Three of these gears turn between a 12-tooth sun and a 108-tooth ring, both of module 0.5 and 20 degrees pressure angle, in a 10 to 1 servo gearhead; with 80 gearheads a year that makes 240. The gear's axis is 15 mm from the sun's, the sun has a profile shift of +0.3 and the ring is cut to suit -0.3, and play at the sun should stay below 0.05 mm with 0.03 mm already taken off the sun's teeth. It runs on a drawn cup needle bearing, 12 mm outside and 10 mm long, in a space of 11 mm between thrust washers. At peak each mesh carries 333 N, in both directions, in fluid grease.

The centre distance and the sun settle the teeth: 2 × 15/0.5 - 12 = 48, with a shift of -0.3 that cancels the sun's. I take 0.015 mm off each tooth, which makes 0.045 mm of play at the sun.

A width of 10.7 mm leaves 0.3 mm between the washers and covers the bearing. The tooth load is 333/(10.7 × 0.5) = 62 MPa before the tooth's form is counted, and roughly 190 MPa with it. Because the load acts on both flanks in turn, I want hard teeth on a tough core: 16MnCr5, hobbed and case-hardened.

Hardening moves the bore, so it is ground afterwards, to 11.985 mm, which grips the cup. A 0.5 mm chamfer at one end leads the cup in. Over 5 mm of steel remains between bore and tooth roots, so the gear stays a plain disc without a hub.

The part in CadQuery (millimetres):

```python
"""Planet gear."""

import math
import cadquery as cq

CUP_PRESS = 0.015  # N6 for a drawn cup, which is larger than its name until it is pressed in
EDGE = 0.5  # lead-in chamfer
MODULE = 0.5
PLANET = 48
SHIFT = 0.3
PLANET_BACKLASH = 0.015
PLANET_WIDE = 10.7
PLANET_BORE = 12


def polar(r, degrees):
    return r * math.cos(math.radians(degrees)), r * math.sin(math.radians(degrees))


def flank(teeth, shift, thinner, radii):
    """Half the angle that an involute tooth covers at each radius, in degrees."""
    pressure, pitch_r = math.radians(20), MODULE * teeth / 2
    involute = lambda angle: math.tan(angle) - angle
    half = (MODULE * (math.pi / 2 + 2 * shift * math.tan(pressure)) - thinner) / 2 / pitch_r + involute(pressure)
    return [math.degrees(half - involute(math.acos(pitch_r * math.cos(pressure) / r))) for r in radii]


def tooth_radii(teeth, shift, below, above):
    pitch_r = MODULE * (teeth / 2 + shift)
    return pitch_r - below * MODULE, pitch_r, pitch_r + above * MODULE


def gear_outline(teeth, shift, thinner, below=1.25, above=1):
    """An involute gear with a tooth on +x."""
    root, middle, tip = tooth_radii(teeth, shift, below, above)
    low = root + (below - 1) * MODULE  # the root is rounded within the tip clearance
    radii = (low, middle, tip)
    halves = flank(teeth, shift, thinner, radii)
    outline = cq.Workplane("XY").moveTo(*polar(low, -halves[0]))
    for at in (360 * k / teeth for k in range(teeth)):
        rising, falling = ([polar(r, at + side * half) for r, half in zip(radii, halves)] for side in (-1, 1))
        outline = (
            outline.threePointArc(rising[1], rising[2])
            .lineTo(*falling[2])
            .threePointArc(falling[1], falling[0])
            .threePointArc(polar(root, at + 180 / teeth), polar(low, at + 360 / teeth - halves[0]))
        )
    return outline.close()


bore = PLANET_BORE - CUP_PRESS

result = (
    gear_outline(PLANET, -SHIFT, PLANET_BACKLASH)
    .extrude(PLANET_WIDE)
    .faces(">Z")
    .workplane(origin=(0, 0, PLANET_WIDE))
    .cskHole(bore, bore + 2 * EDGE, 90)
)
```
